A hollow shaft carries a belt pulley's drive through a robot's forearm to a reducer. Positions are from the floor of the reducer's socket, counted to the rear.

- Socket: 40 mm bore, 0 to 28 mm.
- Ball bearing 40 × 62 × 12 in the arm, at 632 to 644 mm. It alone holds the shaft lengthwise.
- Pulley: 40 mm bore, 647 to 677 mm. The next pulley starts at 679 mm.
- Socket and pulley have keyways 5 mm wide and 2.3 mm deep.
- A second shaft, 26 mm thick, turns inside. A needle bearing, 32 mm outside and 12 mm long, supports it at the rear end and brings 450 N of belt pull. This shaft's own belt pulls about as much.
- The shaft goes in from behind through a 54 mm hole.
- 18 N m, 2,250 rpm; 1,200 a year.

Drawn C45 tube, 45 mm outside and 30 mm inside, needs turning only at its ends. The bore leaves 2 mm all round the inner shaft, and the outside passes the 54 mm hole.

The ends are turned to 40 mm. The step at 632 mm is the bearing's shoulder, and a circlip groove behind the bearing locks it. The front end stops 1 mm short of the socket's floor and its shoulder 2 mm short of the mouth, so the shaft floats there.

A standard key for 40 mm is sunk 5 mm and would reach the bore. The keyways are therefore for 5 × 5 × 16 keys, sunk 3 mm, which leaves 2 mm of wall. At 18 N m the key bears with 900 N on 2 × 11 mm, or 41 MPa.

The rear bore is opened to 32 mm for the needle bearing, just behind the keyway. Both belts together bend the circlip groove with about 7 MPa at most.

CAD program (build123d, mm):

```python
"""A4 shaft. z runs to the rear, and the floor of the reducer's socket is at z = -472."""

import math
from collections import defaultdict, namedtuple
from build123d import *

FOREARM = 820
STOCK = 3  # on cast faces that are machined
LEAD_IN = 0.5
FLAT_R = 10
DRILL_POINT = 0.3
RAMP, RAMP_ANGLE = 2, 30  # lead-in of a bore that an O-ring enters
RAMP_FLARE = 2 * RAMP * math.tan(math.radians(RAMP_ANGLE))  # on the diameter; the rings stand out by 1
SLIP, TIGHT = 0.04, 0.02  # off the shaft of a slip fit, on the shaft of a press fit
PITCH = {3: 0.5, 4: 0.7, 5: 0.8, 6: 1, 8: 1.25, 10: 1.5, 12: 1.75, 14: 1.5, 16: 2, 20: 2.5}
KEY_W = 5
KEY_L = 16
KEY_SUNK = 3
CIRCLIPS = {25: (23.9, 1.3, 1.2, 3), 40: (37.5, 1.85, 1.75, 4.4)}  # DIN 471, by shaft: diameter and width of the groove, thickness and back of the ring
Motor = namedtuple("Motor", "flange body cap length spigot pcd screw plate shaft shaft_l sockets")
WRIST_MOTOR = Motor(126, 124, 118, 190, 110, 130, 8, 12, 14, 30, ((-22, 88, -95), (22, 88, -160)))
Reducer = namedtuple("Reducer", "od pilot length front seat out_d pcd count screw out_pcd out_count out_screw bore cord dowel")
SMALL = Reducer(133, 113, 48, 16, 28, 94, 123, 16, 5, 78, 12, 6, 36, 2, (5, 16))  # A4 to A6
MOTOR_X = {"A4": 224, "A5": 246, "A6": 288}
BULKHEAD, BELT_X = (150, 172), {"A4": 195, "A5": 217}
A4_FACE = 296
CROSS_X = {"A5": 225, "A6": 150}  # centre distances of the wrist belts
BEARINGS = {"6003": (17, 35, 10), "6005": (25, 47, 12), "61908": (40, 62, 12), "61909": (45, 68, 12), "HK1210": (12, 16, 10), "HK2512": (25, 32, 12)}
PULLEY_FACE = 20
PULLEY_HUB = 10
CLIP_RECESS = 4


def facing(origin, normal, x=None):
    """A plane whose z points out of the metal."""
    return Plane(origin=origin, z_dir=normal, x_dir=x or ((0, 1, 0) if abs(normal[0]) > 0.99 else (1, 0, 0)))


PX = (1, 0, 0)
PZ = (0, 0, 1)
CENTRE = [(0, 0)]
CUT = Mode.SUBTRACT


def block(w, h, z0, z1, plane=Plane.XY, spots=CENTRE, r=0, mode=Mode.ADD, taper=0):
    with BuildSketch(plane.offset(z0)) as outline:
        with Locations(*spots):
            RectangleRounded(w, h, r) if r else Rectangle(w, h)
    extrude(outline.sketch, z1 - z0, taper=taper, mode=mode)


def turned(profile, plane=Plane.XY, mode=Mode.ADD):
    """Revolves (diameter, height) points about the plane's normal."""
    with BuildSketch(Plane(plane.origin, plane.x_dir, -plane.y_dir)) as half:
        Polygon(*[(d / 2, z) for d, z in profile], align=None)
    revolve(half.sketch, Axis(plane.origin, plane.z_dir), mode=mode)


def groove(d0, d1, z0, z1):
    turned([(d0, z0), (d1, z0), (d1, z1), (d0, z1)], mode=CUT)


def clip_groove(d, z, way=1):
    """The groove of a circlip that stands on z, facing that way."""
    floor, width, *_ = CIRCLIPS[d]
    return floor, d + 1, *sorted((z, z + way * width))


def steps(start, *lands, inside=False):
    """A turned outline from (diameter, end) lands, with a lead-in on each free corner."""
    out, z, way = [], start, -1 if inside else 1
    for k, (d, end) in enumerate(lands):
        free0, free1 = (step if 0 <= j < len(lands) and (step := way * (d - lands[j][0])) < 3 * LEAD_IN else 2 * LEAD_IN for j in (k - 1, k + 1))
        out += [(d - way * free0, z), (d, z + LEAD_IN)] if free0 > 0 else [(d, z)]
        out += [(d, end - LEAD_IN), (d - way * free1, end)] if free1 > 0 else [(d, end)]
        z = end
    return list(dict.fromkeys((round(d, 3), z) for d, z in out))


def lathe_body(outer, inner=None):
    turned(outer + (inner[::-1] if inner else [(0, outer[-1][1]), (0, outer[0][1])]))


def machine(features, in_jig=False):
    """Cuts faces, bores and holes. A thread is drawn at its major diameter, with the tap drill's hole below; a plain hole that is made in a jig ends in the drill's point."""
    cutters = []
    for f in features:
        if f.kind == "flat":
            block(*f.d, 0, 2 * STOCK, f.plane, r=FLAT_R, mode=CUT)
            continue
        if f.kind == "face":
            profile = [(f.d, f.depth or 2 * STOCK), (f.d, 0)]
        elif f.kind == "tap":
            profile = [(f.d, 1), (f.d, -f.depth), (f.d - PITCH[f.d], -f.depth), (f.d - PITCH[f.d], -f.depth - 2 * PITCH[f.d])]
        elif f.ramp:
            profile = [(f.d + RAMP_FLARE, 0), (f.d, -RAMP), (f.d, -f.depth)]
        elif f.kind == "bore":
            profile = [(f.d + 2 * LEAD_IN, 0), (f.d, -LEAD_IN), (f.d, -f.depth)]
        else:
            profile = [(f.d, 1), (f.d, -f.depth)]
        with BuildPart() as cutter:
            turned([(0, profile[0][1]), *profile, (0, profile[-1][1] - DRILL_POINT * f.d * (in_jig and f.kind in ("drill", "ream")))])
        cutters.append([f.plane.location * Pos(*spot) * cutter.part for spot in f.spots])
    passes, taken = defaultdict(list), []  # features that stand apart are cut together
    for group in cutters:
        boxes = [cutter.bounding_box() for cutter in group]
        turn = max((k + 1 for k, other in taken if any(box.overlaps(other, 1) for box in boxes)), default=0)
        passes[turn] += group
        taken += [(turn, box) for box in boxes]
    for group in passes.values():
        add(group, mode=CUT, clean=False)


def keyway(shaft_d, z):
    with BuildSketch(facing((shaft_d / 2 - KEY_SUNK, 0, z), PX, PZ)) as slot:
        SlotOverall(KEY_L, KEY_W)
    extrude(slot.sketch, KEY_SUNK, mode=CUT)


A5_TUBE = (26, 25, 14)
A4_TUBE = (45, 40, 30)
A5_WHEEL_CLIP = A4_FACE - CROSS_X["A5"]
A5_WHEEL_END = A5_WHEEL_CLIP + 5
A5_SOCKET = A5_WHEEL_END - 28
A5_LOCK = (23, A5_SOCKET + 17)
A4_BACK = A4_FACE + SMALL.length - FOREARM
A4_END, A5_END = BELT_X["A4"] + PULLEY_FACE / 2, BELT_X["A5"] + PULLEY_FACE / 2 + PULLEY_HUB
A6_END = MOTOR_X["A6"] - WRIST_MOTOR.shaft_l - 1
A5_START, A6_START = CROSS_X["A5"] + A5_SOCKET + 0.5 - FOREARM, CROSS_X["A6"] + 14 - FOREARM
A4_NEEDLES, A5_CLIPS = A4_END - BEARINGS["HK2512"][2] - 0.5, ((BELT_X["A5"] - PULLEY_FACE / 2 + CLIP_RECESS, -1), (A5_END - CLIP_RECESS, 1))
A4_SHAFT = steps(A4_BACK + 5, (A4_TUBE[1] - SLIP, A4_BACK + 34), (A4_TUBE[0], BULKHEAD[1] - BEARINGS["61908"][2]), (A4_TUBE[1] + TIGHT / 2, BULKHEAD[1] + 1), (A4_TUBE[1] - SLIP, A4_END))
A4_SHAFT_BORE = steps(A4_BACK + 5, (A4_TUBE[2], A4_NEEDLES), (BEARINGS["HK2512"][1] - TIGHT, A4_END), inside=True)
SHAFT_KEYS = {"A4": (A4_BACK + 18, A4_END - 21), "A5": (A5_START + 16, A5_END - 15), "A6": (A6_START + 21, A6_END - 10)}
SHAFT_GROOVES = {"A4": [clip_groove(A4_TUBE[1], BULKHEAD[1])],
                 "A5": [(A5_LOCK[0], A5_TUBE[0], *[CROSS_X["A5"] - FOREARM + A5_LOCK[1] + s * 2.55 for s in (-1, 1)]), *[clip_groove(A5_TUBE[1], *clip) for clip in A5_CLIPS]]}
outer = A4_SHAFT
inner = A4_SHAFT_BORE
seat = A4_TUBE[1]
keys = SHAFT_KEYS["A4"]
grooves = SHAFT_GROOVES["A4"]
features = ()

with BuildPart() as shaft:
    lathe_body(outer, inner)
    for z in keys:
        keyway(seat, z)
    for sizes in grooves:
        groove(*sizes)
    machine(features, in_jig=True)

result = shaft.part
```
